- Drives the ball screw nut of a robot's lift by toothed belt; one per robot, 3,000 a year.
- All distances run along the shaft from the motor's mounting face.
- Motor shaft: Ø8, 25 mm long, with two flats 90° apart, 0.5 mm deep, from 4 mm to the end.
- A plate covers the first 4 mm.
- Belt: 3GT (3 mm pitch), 9 mm wide, lying from 7 to 16 mm. The driven pulley has 54 teeth and must turn at two thirds of motor speed.
- Two separate belt rims, Ø14 bore and 1.5 mm thick, are pressed on, one on each side of the teeth.
- Peak torque 0.96 N m, up to 5,000 rpm.

Two thirds of motor speed on 54 teeth means 36 teeth here. Bar with the 3GT profile is sold in 6061, so the part is turned from it and needs no gear cutting.

The teeth are 11 mm long, which leaves the 9 mm belt 1 mm on each side. At the pitch radius of 17.2 mm, 0.96 N m is a pull of 56 N.

Each end is turned down to a Ø14.04 spigot, 0.04 mm over the rims' bore, so they hold by the press fit. The far spigot runs on for 6 mm as a hub. The plate hides the near end, so the two M3 set screws sit in this hub, 90° apart, one over each flat. The hub's wall gives them 3 mm of thread. At 20 mm overall, the pulley clears the plate by 0.5 mm and ends just short of the shaft's end.

CAD program (build123d, mm):

```python
"""Lift pulley. z = 0 is the end beside the plate, 4.5 mm from the motor's mounting face; z rises toward the shaft's end."""

import math
from collections import namedtuple
from functools import cache
from build123d import *

BREAK = 0.3


def circle_of(d, count, start=0, centre=(0, 0)):
    """Evenly spaced points on a bolt circle."""
    return at_angles(d, [start + k * 360 / count for k in range(count)], centre)


def at_angles(d, angles, centre=(0, 0)):
    return [(centre[0] + d / 2 * math.cos(math.radians(a)), centre[1] + d / 2 * math.sin(math.radians(a))) for a in angles]


Motor = namedtuple("Motor", "frame ear body brake length cap pilot pilot_h bolts screw shaft shaft_l flat_from rotor bearing stagger")
QUILL_MOTOR = Motor(40, 6, 54, 26, 100, 36, 30, 2.5, 46, 4, 8, 25, 4, 18, 22, 0)  # 100 W with brake, 40 mm servo flange
BELT_PITCH = 3
PITCH_LINE = 0.38
BELT_TOOTH = 1.14
GROOVE_R, GROOVE_MOUTH, CREST_FILLET = 0.85, 2.28, 0.25  # 3GT groove: round bottom, rounded crests
LIFT_TEETH = 36


def tip_d(teeth):
    return teeth * BELT_PITCH / math.pi - 2 * PITCH_LINE


HUB_D = 14
HUB_L = 6
RIM_T = 1.5
RIM_PRESS = 0.04
LIFT_FACE = 11
ON_FLOOR = (Align.CENTER, Align.CENTER, Align.MIN)
HANGING = (Align.CENTER, Align.CENTER, Align.MAX)


def level(z):
    return Plane.XY.offset(z)


def tangents(circles):
    """The straight runs of a string drawn anticlockwise round circles (x, y, radius); a negative radius is a hollow."""
    runs = []
    for (x0, y0, r0), (x1, y1, r1) in zip(circles, circles[1:] + circles[:1]):
        out = math.atan2(y1 - y0, x1 - x0) - math.acos((r0 - r1) / math.hypot(x1 - x0, y1 - y0))
        way = Vector(math.cos(out), math.sin(out))
        runs.append((Vector(x0, y0) + way * r0, Vector(x1, y1) + way * r1))
    return runs


def wrapped(z, circles):
    """The outline of that string."""
    runs = tangents(circles)
    with BuildSketch(level(z)) as outline:
        with BuildLine():
            for (start, end), (following, _) in zip(runs, runs[1:] + runs[:1]):
                Line(start, end)
                TangentArc(end, following, tangent=end - start)
        make_face()
    return outline.sketch


def drilled(places, d, depth):
    with Locations(*places):
        Cylinder(d / 2, depth, align=HANGING, mode=Mode.SUBTRACT)


def edges_at(part, z):
    return [e for e in part.edges() if all(abs((e @ t).Z - z) < 1e-4 for t in (0, 0.5, 1))]


@cache
def toothed(z, teeth):
    """The section of 3GT pulley bar."""
    bottom, crest = tip_d(teeth) - 2 * (BELT_TOOTH - GROOVE_R), tip_d(teeth) - 2 * CREST_FILLET
    half = math.degrees(GROOVE_MOUTH / crest)
    grooves = zip(circle_of(crest, teeth, -half), circle_of(bottom, teeth), circle_of(crest, teeth, half))
    return wrapped(z, [c for before, middle, after in grooves for c in ((*before, CREST_FILLET), (*middle, -GROOVE_R), (*after, CREST_FILLET))])


def set_screw_places(r, z):
    """Two set screws at a right angle, each over a flat of the shaft."""
    return [Rot(0, 0, angle) * Pos(r, 0, z) * Rot(0, 90, 0) for angle in (-135, 135)]


def hub_screw_z(face):
    return 2 * RIM_T + face + HUB_L / 2


teeth = LIFT_TEETH
face = LIFT_FACE

length = 2 * RIM_T + face + HUB_L
with BuildPart() as pulley:
    Cylinder((HUB_D + RIM_PRESS) / 2, length, align=ON_FLOOR)
    extrude(toothed(RIM_T, teeth), face)
    drilled([Pos(0, 0, length)], QUILL_MOTOR.shaft, length)
    chamfer(edges_at(pulley, 0) + edges_at(pulley, length), BREAK)
    drilled(set_screw_places(HUB_D, hub_screw_z(face)), 3, HUB_D - 2)

result = pulley.part
```
